- Job: hold two folded arm tubes of a spraying drone beside its body during transport. The user pushes each tube in and pulls it out by hand.
- Datum: middle of the mounting face on the body wall; x out from the wall, y up the face, z along the screw row. The row drops 12° towards the drone's nose, and y leans with it.
- Wall: two M5 screws at z = ±15, y = 0.
- Upper tube: the front arm's, 40 mm across, passes x = 33.5, y = 96.6. It runs along z but slants 10° in the x–z plane.
- Lower tube: the rear arm's, 40 mm across, passes x = 103.6, y = −43.3, slanting 2°.
- Both arrive towards the wall, within 3° of square to it.
- Load at 1 g sideways: about 90 N outward on the lower tube, 30 N on the upper.
- Outdoors, with crop chemicals and dust.
- 4,000 a year.

Two snap jaws on one bracket need a springy, tough material, so I mould the clip in PA6-GF30. It parts on its middle plane. The screw holes are slots open at the ends, so the mould needs no slides.

Each jaw has a 40.8 mm bore and faces the way its tube arrives. One finger carries a lip: 3.5 mm on the upper jaw, 4.5 mm on the lower, which is pulled harder. The lower jaw is also wider, 30 mm against 18. I estimate that it holds about 100 N, little more than the load, so it must be tested. The upper jaw's finger is narrower, thinner at the edges and free over a longer arc, so with the lower jaw's outside diameter of 48.4 mm it would by the same estimate hold only about 20 N against a load of 30 N. I therefore make the upper jaw 50.4 mm across. On the wall side its finger is then 5.6 mm thick in the middle and 3.7 mm at the edges, instead of 4.6 and 2.7 mm. Stiffness goes with the cube of the thickness, so the hold about doubles, to 40 N. That too is an estimate, and the upper jaw must be tested as well.

The bores flare from the middle by 11° and 2.5° to accept the slanting tubes; the same flare serves as draft. The jaw walls are thicker towards the wall side, where the fingers bend most. Between jaws and foot runs a 3 mm web with a rim, which keeps sections thin enough to mould evenly.

The part in CadQuery (millimetres):

```python
"""Arm clip."""

import math
import cadquery as cq

DRAFT = 1.0
SIDE_HINGE = (251, 344, 549)
SIDE_SWEEP = 12
SIDE_RISE = 1
SIDE_ROLL = 12  # the hinge pins lean, so that the front arms fold over the rear ones
BELLY = 519
RIB = 2.5
BODY_X = 192
CLIP_Y, CLIP_SCREWS, CLIP_Z, CLIP_W, CLIP_H, CLIP_FOOT = 135, (-15, 15), 27, 18, 42, 4
JAW_BORE = 40.8
JAWS = ((CLIP_W, 50.4, 11, 3.5, 0.8), (30, 48.4, 2.5, 4.5, 1.5))  # width, outside diameter, flare, lip and taper of the front and the rear arm's jaw
PIN_AT = 42
FOLD, REAR_FOLD = 112, 104

O, X, Y, Z = (0, 0, 0), (1, 0, 0), (0, 1, 0), (0, 0, 1)


def sin(angle):
    return math.sin(math.radians(angle))


def tan(angle):
    return math.tan(math.radians(angle))


def corners(points):
    """Each corner (x, y, radius) of a closed outline, with the ways to the one before and the one after."""
    at = [cq.Vector(p[0], p[1], 0) for p in points]
    for k, p in enumerate(points):
        yield at[k], (at[k - 1] - at[k]).normalized(), (at[(k + 1) % len(at)] - at[k]).normalized(), p[2] if len(p) > 2 else 0


def inset(points, by):
    """A counter-clockwise outline moved inward."""
    moved = []
    for at, back, on, r in corners(points):
        turn = on.cross(back).z
        at = at + (back + on) * (by / turn)
        moved.append((at.x, at.y, r and max(r - math.copysign(1, turn) * by, 0.5)))
    return moved


def plan(points, sketch):
    """A closed wire from corners (x, y, radius), on a workplane."""
    for k, (at, back, ahead, r) in enumerate(corners(points)):
        half = math.degrees(back.getAngle(ahead)) / 2
        start = at + back * (r / tan(half))
        sketch = sketch.lineTo(start.x, start.y) if k else sketch.moveTo(start.x, start.y)
        if r:
            middle = at + (back + ahead).normalized() * (r / sin(half) - r)
            end = at + ahead * (r / tan(half))
            sketch = sketch.threePointArc((middle.x, middle.y), (end.x, end.y))
    return sketch.close().val()


def slab(points, z0, z1, draft=DRAFT, on="XY"):
    """The outline at z0, drawn to z1 and narrowing by the draft."""
    far = inset(points, abs(z1 - z0) * tan(draft))
    wires = [plan(p, cq.Workplane(on).workplane(offset=z)) for p, z in ((points, z0), (far, z1))]
    return cq.Solid.makeLoft(wires, True)


def post(x, y, height, d, draft):
    """An upright boss or hole, d across at its foot, narrowing by the draft."""
    return cq.Workplane("XY").moveTo(x, y).circle(d / 2).extrude(height, taper=draft)


# the front and the rear arm's hinge
HINGES = [
    cq.Location((SIDE_HINGE[0], side * SIDE_HINGE[1], SIDE_HINGE[2]), Z, side * SIDE_SWEEP)
    * cq.Location(O, Y, -SIDE_RISE)
    * cq.Location(O, X, roll)
    for side, roll in ((-1, SIDE_ROLL), (1, 180 + SIDE_ROLL))
]
# turned on the wall, so that the folded tubes slant only in the clip's x-z plane
CLIP = (
    cq.Location((BODY_X, CLIP_Y, BELLY), X, 90)
    * cq.Location(O, Z, DRAFT)
    * cq.Location((0, CLIP_Z, 0), X, SIDE_ROLL)
)


def folded(k, angle):
    """The frame of arm k when it is folded by this angle."""
    return HINGES[k] * cq.Location((0, PIN_AT, 0), Z, angle) * cq.Location((0, -PIN_AT, 0))


def clip_centres(short=0):
    """Where the two tubes pass the clip, this many degrees short of folded: out and up from the middle of its foot."""
    for arm in (folded(0, FOLD - short), folded(1, REAR_FOLD - short)):
        arm = CLIP.inverse * arm
        p = cq.Vector(arm.toTuple()[0])
        way = cq.Vector((arm * cq.Location((1, 0, 0))).toTuple()[0]) - p
        p = p - way * (p.z / way.z)
        yield p.x, p.y


def clip_half():
    """Two jaws, which the folded front and rear tube snap into. Each has a lip on its long finger; the rear one holds about 100 N."""
    (ux, uy), (lx, ly) = centres = list(clip_centres())
    half, end, r = CLIP_W / 2, CLIP_H / 2, JAW_BORE / 2 - 0.1

    def edge(lip):
        return [(r - lip, 0), (r - lip, 14 if lip else 6), (32, 34 if lip else 16), (32, 40)]

    web = [(2, -end), (lx - 23, ly - 2), (lx - 10, ly + 21), (22, 9, 14), (ux + 6, uy - 22), (ux - 17, uy - 16), (2, end)]
    foot = (
        cq.Workplane("XY")
        .center(CLIP_FOOT / 2, 0)
        .rect(CLIP_FOOT, CLIP_H)
        .extrude(CLIP_SCREWS[1] + 8, taper=0.5)
    )
    z0, z1 = CLIP_SCREWS[1] - 2.75, 30
    slot = (
        cq.Workplane("YZ", origin=(-3, 0, 0))
        .center(0, (z0 + z1) / 2)
        .rect(5.5, z1 - z0)
        .extrude(9)
        .edges("|X")
        .fillet(2.7)
    )
    side = (
        cq.Workplane(obj=slab(web, 0, half, 1.5))
        .cut(slab(inset(web, RIB), half, 1.5, 1.5))
        .union(foot)
        .cut(slot)
    )
    for (x, y), (u, v), (width, outside, flare, lip, taper), upper in zip(centres, clip_centres(2), JAWS, (1, 0)):
        mouth = [*edge(lip * (1 - upper)), *((-a, b) for a, b in reversed(edge(lip * upper)))]
        across = cq.Plane(origin=(x, y, 0), xDir=(v - y, x - u, 0), normal=(0, 0, 1))
        side = (
            side.union(post(x - taper, y, width / 2, outside, DRAFT))
            .cut(post(x, y, width / 2, JAW_BORE, -flare))
            .cut(slab(mouth, 0, width / 2, -flare, across))
        )
    return side


result = clip_half().mirror("XY", union=True)
```
